A camera mast on a shop robot needs a cover for its inner half. Coordinates are x outward from the robot's middle and z from the floor. The outer half meets it at x = 238, where the mast is 230 mm deep. A lower panel ends at z = 823, and a cap sits on top at 1,710.

Sensors look out through its front at four places, x/z 212/1462 (22 x 22 mm), 212/1405 (24 x 44), 219/1370 (32 x 18) and 217/1333 (32 x 18). An air grille of 176 x 86 mm, corner radius 8, lies flush in the inner face, at x = 92 and z = 1,640. A bracket between x = 184 and 215, and a cable beside it, rise into the cap. The cover is fitted from the inner side after everything within is in place. It sees knocks and spilled drinks, and carries nothing heavy. 150 a year.

This is a deep, light tray almost 900 mm long, so I form it from 8 mm ABS sheet; a mould of that length would never pay at 150 a year. The draw stretches the sheet to about 2.5 times its area, which leaves the 3 mm wall of the model as an average, with less in the corners. It is drawn 146 mm deep toward the inner face. With 1.5° of draft the mast narrows from 230 mm at the joint to about 222 mm at the crown, and its edges have a 16 mm radius.

The top is closed against spills, the bottom open. Trimming leaves 1 mm above the lower panel and 0.5 mm at the joint.

The opening under the cap is 60 mm wide and runs out to the joint's edge. A closed hole would not pass over the bracket, since the cover comes in from the side.

The sensor windows are routed at the sizes asked, square to the rear wall, on which the cover lies for it. Both walls are drafted, so the cut is 3° off square to the front one and shifts by only 0.16 mm through 3 mm of wall. The grille's opening is 178 x 88 mm, which gives it 1 mm all round.

The model, in CadQuery:

```python
"""Mast cover."""

import math
import cadquery as cq


def tan(degrees):
    return math.tan(math.radians(degrees))


def cos(degrees):
    return math.cos(math.radians(degrees))


def sin(degrees):
    return math.sin(math.radians(degrees))


HEIGHT = 1830
SEAM_GAP = 1
TRIM = 30  # a forming tool runs on past the trim line
WALL = 3
MAST_X0, MAST_DEEP, MAST_TOP, MAST_R, MAST_SEAM = 92, 230, 1710, 16, 823
MAST_PART = 238  # parting between cover and face
MAST_DRAFT = 1.5
MAST_EYES = [(212, 1462, 22, 22), (212, 1405, 24, 44), (219, 1370, 32, 18), (217, 1333, 32, 18)]  # x, z, width, height
GRILLE, GRILLE_Z = (176, 86, 8), 1640


def mast_half(x):
    """Half the depth of the mast, which is widest at the parting."""
    return MAST_DEEP / 2 - abs(x - MAST_PART) * tan(MAST_DRAFT)


def mast_body(inset=0):
    """The cover as a solid, drafted from its rim to its crown."""
    rim, crown = MAST_PART + 5, MAST_X0 + inset
    z0, z1 = MAST_SEAM - TRIM, MAST_TOP

    def size(x):
        less = inset + (MAST_PART - x) * tan(MAST_DRAFT)
        return MAST_DEEP - 2 * less, z1 - z0 - 2 * less

    return (
        cq.Workplane("YZ", origin=(crown, 0, (z0 + z1) / 2))
        .rect(*size(crown))
        .workplane(offset=rim - crown)
        .rect(*size(rim))
        .loft(ruled=True)
        .edges("not >X")
        .fillet(MAST_R - inset)
    )


def mast_eye(x, z, w, h):
    """The cutter for one eye, a slot or a circle square to the drafted side."""
    side = cq.Workplane(
        cq.Plane(
            origin=(x, -mast_half(x), z),
            xDir=(cos(MAST_DRAFT), sin(MAST_DRAFT), 0),
            normal=(sin(MAST_DRAFT), -cos(MAST_DRAFT), 0),
        )
    )
    if w == h:
        outline = side.circle(w / 2)
    else:
        outline = side.slot2D(max(w, h), min(w, h), 0 if w > h else 90)
    return outline.extrude(8, both=True)


trim = cq.Workplane("XY", origin=(0, 0, MAST_SEAM + SEAM_GAP)).box(
    MAST_PART - SEAM_GAP / 2,
    2 * MAST_DEEP,
    HEIGHT - MAST_SEAM - SEAM_GAP,
    centered=(False, True, False),
)

grille = (
    cq.Workplane("YZ", origin=(MAST_X0, 0, GRILLE_Z))
    .box(GRILLE[0] + 2 * SEAM_GAP, GRILLE[1] + 2 * SEAM_GAP, 2 * 8)
    .edges("|X")
    .fillet(GRILLE[2] + SEAM_GAP)
)

# under the cap
neck = (
    cq.Workplane("YZ", origin=(MAST_PART, -5, MAST_TOP - 2))
    .box(60, 26, 2 * 56)
    .edges("|X")
    .fillet(7)
)

cover = mast_body().cut(mast_body(WALL)).intersect(trim)
for eye in MAST_EYES:
    cover = cover.cut(mast_eye(*eye))
cover = cover.cut(grille).cut(neck)

result = cover
```
